A small cover is wanted for the back of a robot's wrist, where four screw heads and a flat metal bracket would otherwise show to visitors.

Datum: the centre of the bracket's face, on the axis about which the hand swings 25° each way; x across, z up the arm.

- Bracket: 30 mm wide, from z = −32 to a round top at z = 15. The heads lie flush in its face.
- M3 threads for the cover at x = ±6, z = −19, 6 mm deep.
- A link's round eye, 13 mm across, stands still beside the hand at x = 17.5 to 22.5, z = 25.7. It comes 2.75 mm out past the bracket's face, and the cover must swing past it.
- Load: knocks and handling only.
- Finish to match painted arm covers.
- 200 a year.

What shapes this part is the eye beside it. The cover is a rounded ear, 66 mm long, about 34 mm wide and 16 mm high, which hides the screw heads and all of the bracket's face but its two lower corners. When the hand swings, its upper end moves over the link's eye. A pocket 3.5 mm deep in the back at that corner clears the eye's 2.75 mm by 0.75 mm.

It is printed in PA12 powder, then sanded and painted like the arm's other covers. The body is solid, so the screw wells are plain holes in it. Each M3 head sits 3 mm above the bracket, and an 8 mm screw then has 5 mm of thread in the metal. Two screws 12 mm apart are enough for a part that carries nothing. The outline narrows toward both ends.

The model, in CadQuery:

```python
"""Wrist cover."""

import math
import cadquery as cq

HAND_COVER_SCREWS = [(-6, -19), (6, -19)]
WAVE_FACE = -19
HAND_EAR = 6
HAND_COVER = [(-36, -10, 10, -32, -10, 2.6), (-24, -16, 16, -41, -6, 2.6), (0, -17, 17, -40, -6, 2.6), (18, -14, 14, -35, -10, 2.6),
              (30, -8, 8, -31, -14, 2.6)]


def section(z, x0, x1, y0, y1, fullness, mid):
    """The outline at height z, widest at y = mid. fullness: 2 is an ellipse, 3 full, 6 nearly square."""
    x, half, edges = (x0 + x1) / 2, (x1 - x0) / 2, []
    for deep in (y1 - mid, y0 - mid):
        fine = []
        for k in range(401):
            t = k * math.pi / 400
            rise = math.sin(t) ** (2 / fullness) if 0 < k < 400 else 0
            fine.append((x + half * math.copysign(abs(math.cos(t)) ** (2 / fullness), math.cos(t)), mid + deep * rise))
        run = [0]
        for a, b in zip(fine, fine[1:]):
            run.append(run[-1] + math.dist(a, b))
        points = [fine[0]]
        for k in range(1, 12):
            s = run[-1] * k / 12
            i = max(j for j, length in enumerate(run) if length <= s)
            t = (s - run[i]) / (run[i + 1] - run[i])
            points.append(tuple(a + (b - a) * t for a, b in zip(fine[i], fine[i + 1])))
        points.append(fine[-1])
        ways = [cq.Vector(0, math.copysign(run[-1] / 12, way * deep), 0) for way in (1, -1)]
        edges.append(cq.Edge.makeSpline([cq.Vector(*p, z) for p in points], tangents=ways, parameters=list(range(13)), scale=False))
    return cq.Wire.assembleEdges(edges)


def even(rows, count=18):
    """Rows at even steps, on curves that pass through the given ones and never overshoot them."""
    steps = [math.hypot(b[0] - a[0], max(abs(v - u) for u, v in zip(a[1:5], b[1:5]))) for a, b in zip(rows, rows[1:])]
    rates = [[(v - u) / h for u, v in zip(a, b)] for a, b, h in zip(rows, rows[1:], steps)]
    slopes = [rates[0], *([2 * p * q / (p + q) if p * q > 0 else 0 for p, q in zip(a, b)] for a, b in zip(rates, rates[1:])), rates[-1]]
    out = []
    for i in range(count):
        s, k = i * sum(steps) / (count - 1), 0
        while k < len(steps) - 1 and s > steps[k]:
            s, k = s - steps[k], k + 1
        t, h = s / steps[k], steps[k]
        out.append([(1 + 2 * t) * (1 - t) ** 2 * a + t * (1 - t) ** 2 * h * p + t * t * (3 - 2 * t) * b + t * t * (t - 1) * h * q
                    for a, b, p, q in zip(rows[k], rows[k + 1], slopes[k], slopes[k + 1])])
    return out


def body(rows):
    """A smooth solid through rows (z, x0, x1, y0, y1, fullness)."""
    full = [(*row, (row[3] + row[4]) / 2) for row in rows]
    return cq.Workplane(obj=cq.Solid.makeLoft([section(*row) for row in even(full)]))


def make_wrist_cover():
    """The silver ear on the back of the wrist. The origin lies on the hand's axis, 25 behind the bracket's face, which is y = -25 and looks along -y."""
    face = WAVE_FACE - HAND_EAR
    back = cq.Workplane("XZ", origin=(0, face, 0))
    seat = cq.Workplane("XZ", origin=(0, face - 3, 0)).pushPoints(HAND_COVER_SCREWS)

    cover = body(HAND_COVER).intersect(back.rect(80, 200).extrude(35))
    cover = cover.cut(back.center(16, 26).rect(28, 28).extrude(3.5).edges("|Y").fillet(4))  # for the link's eye

    # the head's seat lies at the foot of a well
    cover = cover.cut(seat.circle(6.2 / 2).extrude(60))
    return cover.cut(seat.circle(3.4 / 2).extrude(-3.5))


result = make_wrist_cover()
```
